- Turns a bought potentiometer from a drive's output wheel, so that the controller knows the flap's angle.
- Datum: a fixed post's shoulder, z = 0, with a 2.5 mm stub 4 mm high.
- Output wheel: 33 teeth, module 0.8, shifted −0.35, axis 20.4 mm away, z −2.2 to 3.5. Ratio 33 to 18.
- Circuit board: z 5.5 to 7.1, with a 4.6 mm hole.
- Potentiometer: on the board up to z 9.2; 4 mm D bore, 3.5 mm across the flat. Its centre may be slightly off the stub's.
- At mid-travel, seen from above, the flat faces 75° clockwise from the line to the output axis. A tooth of the output wheel then stands 1.9° anticlockwise of the line of centres, and a mark on that line needs a partner.
- Load 3 mNm; no play allowed in the D bore.
- −40 to +85 °C; 600,000 a year.

The load is tiny, 3 mNm/7.2 mm or 0.4 N on a tooth, so accuracy and a springy joint decide. Acetal gives both, in one moulding.

The upper shaft is split by a 1.8 mm slot into two legs. They are 0.08 mm oversize at the flat and at the back of the D bore, so they press outward. With 0.02 mm each, 0.04 mm in all, some wheels would be loose: at −40 °C the acetal shrinks about 0.02 mm more than the potentiometer's glass-filled rotor, and a moulding tolerance of about ±0.03 mm can take the rest. Of the 0.16 mm in all, 0.11 mm is left after both, to cover the set that acetal takes when it stays bent. The wide slot thins the legs to 0.9 mm and keeps their strain at 3 to 4%. The shaft is only 2.5 mm wide the other way, and a tapered tip leads it in.

The stub's bore is 2.7 mm, 0.2 mm loose, so the wheel can line up with the potentiometer instead of forcing it sideways. A 5.6 mm hub ends 0.2 mm under the board, whose 4.6 mm hole keeps the wheel on its stub.

The 18 teeth are 3.5 mm high and shifted by +0.35 module to suit the output wheel. The D shape is turned against the teeth to give the stated mid-travel position. A small dimple on top of the rim marks the tooth position for assembly.

The part in FreeCAD (millimetres):

```python
"""Sensor wheel."""

import FreeCAD as App
import Part
from FreeCAD import Vector
from math import acos, cos, hypot, pi, radians, sin, tan

DRAFT = 0.7
WIDE_PLAY = 0.2
CRUSH = 0.16  # by which the split shaft is larger than the D bore, half of it on each side
ROOT_R = 0.5  # inside corners of mouldings
WALL = 1.5
SEAM = 17
PIP_H = 0.3
COARSE = 0.8
OUTPUT_TEETH = 33
SHIFT = 0.35
BACKLASH = 0.1
TOOTH_ROOT_R = 0.38
END_PLAY = 0.2
KEY_ANGLE = -24  # at delivery, in the middle of the travel
SENSOR_TEETH, SENSOR_ANGLE, SENSOR_Z, SENSOR_H, SENSOR_RIM, SENSOR_HUB_D = 18, -15, 11.5, 3.5, 10.2, 5.6
STUB_D, STUB_H, MARK_R = 2.5, 4, 0.6
FORK_W, FORK_SLOT = 2.5, 1.8  # the sensor wheel's shaft is split, and springs against the flat and the back of the D bore
POT_H = 2.1
POT_BORE = 4
POT_FLAT = 3.5
BOARD_T = 1.6
LEAD_H, LEAD_ANGLE = 1, 20


def polar(r, angle, z=0):
    return Vector(r * cos(angle), r * sin(angle), z)


def polygon_face(points):
    return Part.Face(Part.makePolygon(points + points[:1]))


def turned_solid(points):
    """The (radius, z) profile revolved about the z axis."""
    profile = polygon_face([Vector(r, 0, z) for r, z in points])
    return profile.revolve(Vector(0, 0, 0), Vector(0, 0, 1), 360)


def gear(m, z, shift, height):
    """A gear with 20 degrees pressure angle; its flanks are arcs through the involute."""
    root, tip = m * (z / 2 + shift - 1.25), m * (z / 2 + shift + 1)
    alpha = radians(20)
    base = m * z / 2 * cos(alpha)
    start = max(base, root + m / 2)
    middle = (start + tip) / 2

    def half(r):
        """Half the angle that a tooth takes up at this radius."""
        roll = acos(min(base / r, 1))
        return (pi / 2 + 2 * shift * tan(alpha) - BACKLASH / 2) / z + tan(alpha) - alpha - tan(roll) + roll

    profile = []
    for i in range(z):
        a = 2 * pi * i / z
        profile += [
            Part.LineSegment(polar(root, a - half(start)), polar(start, a - half(start))),
            Part.Arc(polar(start, a - half(start)), polar(middle, a - half(middle)), polar(tip, a - half(tip))),
            Part.LineSegment(polar(tip, a - half(tip)), polar(tip, a + half(tip))),
            Part.Arc(polar(tip, a + half(tip)), polar(middle, a + half(middle)), polar(start, a + half(start))),
            Part.LineSegment(polar(start, a + half(start)), polar(root, a + half(start))),
            Part.Arc(
                polar(root, a + half(start)),
                polar(root, a + pi / z),
                polar(root, a + 2 * pi / z - half(start)),
            ),
        ]
    wire = Part.Wire([curve.toShape() for curve in profile])
    solid = Part.Face(wire).extrude(Vector(0, 0, height))

    # Only the upright edges have their centre at half the height
    corners = []
    for edge in solid.Edges:
        centre = edge.CenterOfMass
        if abs(centre.z - height / 2) < 0.01 and hypot(centre.x, centre.y) < root + 0.01:
            corners.append(edge)
    return solid.makeFillet(TOOTH_ROOT_R * m, corners)


def recess(rim_d, hub_d, height):
    """The hollow between a wheel's rim and its hub, which leaves a web of one wall."""
    slope, depth = tan(radians(DRAFT)), height - WALL
    solid = turned_solid([
        (hub_d / 2 - height * slope, 0),
        (rim_d / 2, 0),
        (rim_d / 2 - depth * slope, depth),
        (hub_d / 2 - WALL * slope, depth),
    ])
    return solid.makeFillet(ROOT_R, [e for e in solid.Edges if e.BoundBox.ZMin > depth - 0.01])


def meshed(turned, teeth, toward, mate_teeth):
    """How far a gear is turned to mesh with one that is turned so and lies behind it, seen along 'toward'."""
    return toward + 180 + 180 / mate_teeth - (turned - toward) * teeth / mate_teeth


SENSOR_TURN = meshed(KEY_ANGLE, OUTPUT_TEETH, SENSOR_ANGLE, SENSOR_TEETH) % (360 / SENSOR_TEETH)

# Runs on a stub of the base and turns the potentiometer; its mark faces the output wheel's
shoulder, top = SEAM - END_PLAY - SENSOR_Z, SEAM + BOARD_T + POT_H - SENSOR_Z
end = top + LEAD_H
slope = tan(radians(DRAFT))

hub = Part.makeCone(
    SENSOR_HUB_D / 2,
    SENSOR_HUB_D / 2 - (shoulder - SENSOR_H) * slope,
    shoulder - SENSOR_H,
    Vector(0, 0, SENSOR_H),
)

# The shaft fills the potentiometer's D bore, with its sides cut to the fork's width
shaft_r = (POT_BORE + CRUSH) / 2
flat_y = POT_FLAT - POT_BORE / 2 + CRUSH / 2
lead = LEAD_H * tan(radians(LEAD_ANGLE))
sides = polygon_face([
    Vector(-FORK_W / 2, -POT_BORE, shoulder),
    Vector(FORK_W / 2, -POT_BORE, shoulder),
    Vector(FORK_W / 2, -POT_BORE, top),
    Vector(FORK_W / 2 - lead, -POT_BORE, end),
    Vector(-FORK_W / 2 + lead, -POT_BORE, end),
    Vector(-FORK_W / 2, -POT_BORE, top),
]).extrude(Vector(0, 2 * POT_BORE, 0))
flat = polygon_face([
    Vector(-POT_BORE, -POT_BORE, shoulder),
    Vector(-POT_BORE, flat_y, shoulder),
    Vector(-POT_BORE, flat_y, top),
    Vector(-POT_BORE, flat_y - lead, end),
    Vector(-POT_BORE, -POT_BORE, end),
]).extrude(Vector(2 * POT_BORE, 0, 0))
slot_y = (POT_FLAT - POT_BORE) / 2
slot_top = FORK_SLOT / 2 + (end - shoulder) * slope
slot = polygon_face([
    Vector(-POT_BORE, slot_y - FORK_SLOT / 2, shoulder),
    Vector(-POT_BORE, slot_y + FORK_SLOT / 2, shoulder),
    Vector(-POT_BORE, slot_y + slot_top, end),
    Vector(-POT_BORE, slot_y - slot_top, end),
]).extrude(Vector(2 * POT_BORE, 0, 0))
shaft = (
    turned_solid([
        (0, shoulder),
        (shaft_r, shoulder),
        (shaft_r, top),
        (shaft_r - lead, end),
        (0, end),
    ])
    .common(sides)
    .common(flat)
    .cut(slot)
    .rotated(Vector(0, 0, 0), Vector(0, 0, 1), -SENSOR_TURN)
)

timing_mark = Part.makeCylinder(
    MARK_R,
    PIP_H,
    polar(SENSOR_RIM / 2 + MARK_R, radians(SENSOR_ANGLE + 180 - SENSOR_TURN), SENSOR_H - PIP_H),
)
bore = Part.makeCylinder((STUB_D + WIDE_PLAY) / 2, STUB_H + END_PLAY)

result = (
    gear(COARSE, SENSOR_TEETH, SHIFT, SENSOR_H)
    .cut(recess(SENSOR_RIM, SENSOR_HUB_D, SENSOR_H))
    .fuse(hub)
    .fuse(shaft)
    .cut(timing_mark)
    .cut(bore)
    .removeSplitter()
)
Part.show(result)
```
